A laser transmitter has a window on each of two sides, and each sits in a cowl: 400 a year. It is hosed down.

Datum: the transmitter's axis, at the seam between upper and lower shell. The cowl is glued to the upper shell and must lift off with it. The shell's side is 102 mm from the axis at the seam, 98 mm at 23 mm up and 86 mm at 37 mm up, where the flat top begins. The side's flat part runs 50 mm to each side of the middle at the seam, 48 mm at 23 mm up and 42 mm at the flat top, and the beam leaves 17 mm off the middle, 14 mm below the seam. It is a fan, 12 mm high at the window. On one side a telescope with a 20 mm lens also looks out, in the middle, 16 mm above the seam.

The pane is 58 × 54 × 2 mm. Below the seam, a chin on the lower shell stands 104 mm from the axis; grease will seal the lap.

The back has to follow a leaning shell, which is awkward to mill and would need a tool to mould. I print the cowl in nylon powder, one shape for both sides.

The pane's middle is 2 mm above the seam. The opening of 54 × 50 mm then runs from 23 mm below the seam to 27 mm above it, and takes in both the fan and the telescope. The pane lies in a recess 2 mm deep, flush with the front.

The cowl is centred on the beam. That leaves 33 mm to the shell's corner at the seam, so it is 65 mm wide. At the flat top only 25 mm are left: there the cowl's outer edge stands about 0.5 mm off the rounded corner, and the glue must fill this gap to keep water out. Its front stands 108 mm from the axis.

Below the seam everything behind 104.2 mm is cut away. What is left is an apron 3.8 mm thick that hangs in front of the chin with a 0.2 mm gap for grease, so the cowl lifts straight off.

At the top, a tongue 3 mm thick laps about 26 mm over the shell's flat top and gives the glue a second face.

The part in build123d (millimetres):

```python
"""Window cowl. Its front is -y; the origin lies 178 mm below the seam and 17 mm beside the transmitter's axis, in line with the beam."""

from functools import cache
from build123d import *

SHELL_Z = 120
SHELL_SEAM = 178
SHELL_TOP = 215
SHELL_LOW = [(SHELL_Z, 124, 38), (145, 178, 48), (SHELL_SEAM, 204, 52)]  # z, across, corner radius
SHELL_HIGH = [(SHELL_SEAM, 204, 52), (201, 196, 50), (SHELL_TOP, 172, 44)]
COWL_Y, COWL_Z, COWL_TOP, COWL_BACK, CHIN_Y = 108, 180, 218, 60, 104
TRANSMITTER_WINDOW = (58, 54, 2)


def slab(xs, ys, zs, mode=Mode.ADD):
    with Locations((min(xs), min(ys), min(zs))):
        Box(*(max(v) - min(v) for v in (xs, ys, zs)), align=Align.MIN, mode=mode)


@cache
def shell_body(rows, wall):
    with BuildPart() as body:
        for z, across, radius in rows:
            with BuildSketch(Plane.XY.offset(z)):
                RectangleRounded(across - 2 * wall, across - 2 * wall, radius - wall)
        loft()
    return body.part


LOW_ROWS, HIGH_ROWS = tuple(SHELL_LOW), tuple(SHELL_HIGH)


@cache
def cowl_body():
    w, h, t = TRANSMITTER_WINDOW
    low = COWL_Z - h / 2 - 4
    with BuildPart() as body:
        with BuildSketch(Plane.XZ.offset(COWL_Y)):
            with Locations((0, low)):
                RectangleRounded(w + 7, COWL_TOP - low, 6, align=(Align.CENTER, Align.MIN))
        extrude(amount=COWL_BACK - COWL_Y)
        with BuildSketch(Plane.XZ.offset(COWL_Y)):
            with Locations((0, COWL_Z)):
                RectangleRounded(w - 4, h - 4, 3)
        extrude(amount=-26, mode=Mode.SUBTRACT)
        with BuildSketch(Plane.YZ):
            Polygon((-COWL_Y, COWL_TOP - 7), (12 - COWL_Y, COWL_TOP), (-COWL_Y, COWL_TOP), align=None)
        extrude(amount=w, both=True, mode=Mode.SUBTRACT)
        slab((-w / 2 - 0.3, w / 2 + 0.3), (-COWL_Y, t - COWL_Y), (COWL_Z - h / 2 - 0.3, COWL_Z + h / 2 + 0.3), Mode.SUBTRACT)
        add([shell_body(LOW_ROWS, 0), shell_body(HIGH_ROWS, 0)], mode=Mode.SUBTRACT)
    return body.part


@cache
def make_window_cowl():
    """It lifts off with the upper shell: below the seam it only hangs in front of the chin, and grease seals this lap."""
    with BuildPart() as cowl:
        add(cowl_body())
        slab((-50, 50), (-CHIN_Y - 0.2, 0), (SHELL_Z, SHELL_SEAM), Mode.SUBTRACT)
    return cowl.part


result = make_window_cowl()
```
